- Fixed body of a rotary vacuum feedthrough, bolted under a chamber floor. Heights are from the floor's underside, up positive.
- Floor: 38.1 H7 port with a 1 mm, 20° lead-in; four M5 threads on a 47.14 mm square; FKM O-ring 34.5 × 2 between port and housing.
- From -36 to -3.8: a stack of 26 mm diameter (bearing 6000, spacers, magnetic pole piece), pushed up with 2 kN by an M30 × 1 ring, 7 mm long, starting at -45, with a nose on top, 25.6 mm across and 2 mm long. An O-ring on the pole piece, 26.7 mm across before it goes in, seals in the housing.
- From -3.3 to 2.7: bearing 6900 (22 mm), sliding, under a wave spring that fills up to 3.9 and pushes up with 30 N.
- A 10 mm shaft passes through; a hub turns above 8.
- Tips in the pole piece clear the shaft by 0.07 mm. Its flux must not bypass them.
- Belt pull: 30 N at -59.5.
- Vacuum above, air below, 80 °C. The lathe can't groove faces.
- Yearly need: 200.

The flux rules out magnetic steel, so I turn the housing from 304 bar and electropolish it. The flange is milled to 56.4 mm square.

With a 0.07 mm gap, both bearings must share one axis. I open the 26 and 22 mm bores from the same end and grind them in one holding, with a relief at the end of each. The step between them stops the stack.

Since a face groove can't be cut, the port seal sits round the spigot. A groove 35.1 mm at the root and 2.7 mm wide squeezes the ring 24%, and it starts 1.8 mm up, clear of the port's lead-in. At 1 mm and 20° that lead-in opens to only 38.8 mm, while the ring stands 39.1 mm across on the spigot, or 39.23 mm with a cord at its upper limit of 2.08 mm, and can be cut going in. So I ask the chamber's designer for a lead-in 1.6 mm long at the same angle, cut before the housing is fitted. It opens to 39.26 mm and still ends 0.2 mm below the groove. Inside, the bore opens from 26 to 26.8 mm at its mouth so that the pole piece's O-ring enters uncut.

The lip above the spring has an 11 mm hole and a raised dam, 1 mm high, that keeps chips out of the bearing. A 2 mm hole vents the relief at the step, which would otherwise trap air.

The part in CadQuery (millimetres):

```python
"""Housing. Z points up from its lower end, 45 mm below the floor's underside.

The heights from HOUSING_Z to WAVE_Z count from the shaft's lower end, 19 mm lower still.
"""

from math import radians, tan
import cadquery as cq

EDGE = 0.3  # usual edge break
FINE_EDGE = 0.2
SLIP = 0.02  # play of a locating fit, off the shaft
DRILL_POINT = 140
FLANGE_W, BOLT_PITCH, BOLT_HOLE = 56.4, 47.14, 5.3  # square and hole pattern of NEMA 23, for the host's four M5 bolts
FLANGE_CORNER = 3
FLANGE_T, BODY_D, HOUSING_L, ROOT_R = 5, 36, 45, 1
PORT_D, SPIGOT_H = 38.1, 6  # the NEMA 23 spigot centres the stage in the chamber's H7 port
PORT_GROOVE_D, PORT_GROOVE_W, PORT_GROOVE_Z = 35.1, 2.7, 1.8  # starts above the port's lead-in, asked to be 1.6 long
LIP_BORE, DAM_D, DAM_H = 11, 16, 1  # a dam under the hub keeps chips out of the bearing
RELIEF_W, RELIEF_DEPTH = 1, 0.2  # where ground bores and journals end
RELIEF_VENT = 2  # opens the relief behind the upper spacer to the chamber
LEAD_IN, LEAD_IN_L = 0.4, 1  # for the pole O-ring in the housing, and for the tips on the shaft
SPIGOT_D, SPIGOT_TOP = PORT_D - SLIP, HOUSING_L + SPIGOT_H
RETAINER_D = 30
RETAINER_L = 7
NOSE_L = 2
THREAD_L = RETAINER_L + 1  # in the housing, with room to take up the stack
THREAD_RELIEF_D = 30.4
THREAD_RELIEF_W = 2
BEARING_D = 26
BEARING_W = 8
UPPER_D = 22
UPPER_W = 6
UPPER_FLOAT = 0.5  # between its outer ring and the upper spacer
WAVE_H = 1.2
TIP_PITCH = 1
TIP_LAND = 0.3
POLE_NOTCHES = (4, 7, 4)  # in each of three poles: 18 tips, each holding a ring of fluid
SLOT_W = 2.15
SPACER_T = 2
POLE_WIDTHS = [n * TIP_PITCH + TIP_LAND for n in POLE_NOTCHES]
POLE_STARTS = [sum(POLE_WIDTHS[:i]) + i * SLOT_W for i in range(len(POLE_NOTCHES))]
POLE_L = POLE_STARTS[-1] + POLE_WIDTHS[-1]
HOUSING_Z = 19
LOWER_BEARING_Z = HOUSING_Z + RETAINER_L + NOSE_L
SEAL_Z = LOWER_BEARING_Z + BEARING_W
POLE_Z = SEAL_Z + SPACER_T
STEP_Z = POLE_Z + POLE_L + SPACER_T
UPPER_BEARING_Z = STEP_Z + UPPER_FLOAT
WAVE_Z = UPPER_BEARING_Z + UPPER_W
STEP_L, BORE_L = STEP_Z - HOUSING_Z, WAVE_Z + WAVE_H - HOUSING_Z
HOUSING_BORES = [(BEARING_D, THREAD_L, STEP_L), (UPPER_D, STEP_L, BORE_L)]  # H6: diameter, from, to
RELIEF_VENT_L = SPIGOT_TOP - STEP_L + RELIEF_W / 2


def point_length(d, angle=DRILL_POINT):
    return d / 2 / tan(radians(angle / 2))


def turned(points):
    """A solid turned about Z from its half section, as (radius, z)."""
    return cq.Workplane("XZ").polyline(points).close().revolve(360, (0, 0), (0, 1))


def drilled(d, depth):
    """A blind hole with the drill's point, down from z = 0."""
    return turned([(0, 0), (0, -depth - point_length(d)), (d / 2, -depth), (d / 2, 0)])


body_l, groove_z = HOUSING_L - FLANGE_T, HOUSING_L + PORT_GROOVE_Z

flange = (
    cq.Workplane("XY", origin=(0, 0, body_l))
    .rect(FLANGE_W, FLANGE_W)
    .extrude(FLANGE_T)
    .edges("|Z")
    .chamfer(FLANGE_CORNER)
    .faces(">Z")
    .workplane()
    .rarray(BOLT_PITCH, BOLT_PITCH, 2, 2)
    .hole(BOLT_HOLE)
    .faces(">Z")
    .edges()
    .chamfer(FINE_EDGE)
)
housing = (
    flange.union(cq.Workplane("XY").circle(BODY_D / 2).extrude(body_l))
    .edges(cq.selectors.NearestToPointSelector((0, 0, body_l)))
    .fillet(ROOT_R)
    .faces("<Z")
    .edges()
    .chamfer(EDGE)
)

spigot_r, groove_r, dam_r = SPIGOT_D / 2, PORT_GROOVE_D / 2, DAM_D / 2
groove_top, dam_top = groove_z + PORT_GROOVE_W, SPIGOT_TOP + DAM_H
spigot = turned([
    (0, HOUSING_L),
    (spigot_r, HOUSING_L),
    (spigot_r, groove_z - FINE_EDGE),
    (spigot_r - FINE_EDGE, groove_z),
    (groove_r, groove_z),
    (groove_r, groove_top),
    (spigot_r - FINE_EDGE, groove_top),
    (spigot_r, groove_top + FINE_EDGE),
    (spigot_r, SPIGOT_TOP - EDGE),
    (spigot_r - EDGE, SPIGOT_TOP),
    (dam_r, SPIGOT_TOP),
    (dam_r, dam_top - EDGE),
    (dam_r - EDGE, dam_top),
    (0, dam_top),
])

bore = [
    (0, 0),
    (RETAINER_D / 2, 0),
    (RETAINER_D / 2, THREAD_L - THREAD_RELIEF_W),
    (THREAD_RELIEF_D / 2, THREAD_L - THREAD_RELIEF_W),
    (THREAD_RELIEF_D / 2, THREAD_L),
]
for (d, start, end), (lead, lead_l) in zip(HOUSING_BORES, [(LEAD_IN, LEAD_IN_L), (EDGE, EDGE)]):
    bore += [
        (d / 2 + lead, start),
        (d / 2, start + lead_l),
        (d / 2, end - RELIEF_W),
        (d / 2 + RELIEF_DEPTH, end - RELIEF_W),
        (d / 2 + RELIEF_DEPTH, end),
    ]
bore += [(LIP_BORE / 2, BORE_L), (LIP_BORE / 2, dam_top), (0, dam_top)]

vent = drilled(RELIEF_VENT, RELIEF_VENT_L).translate((BEARING_D / 2, 0, SPIGOT_TOP))

result = housing.union(spigot).cut(turned(bore)).cut(vent)
```
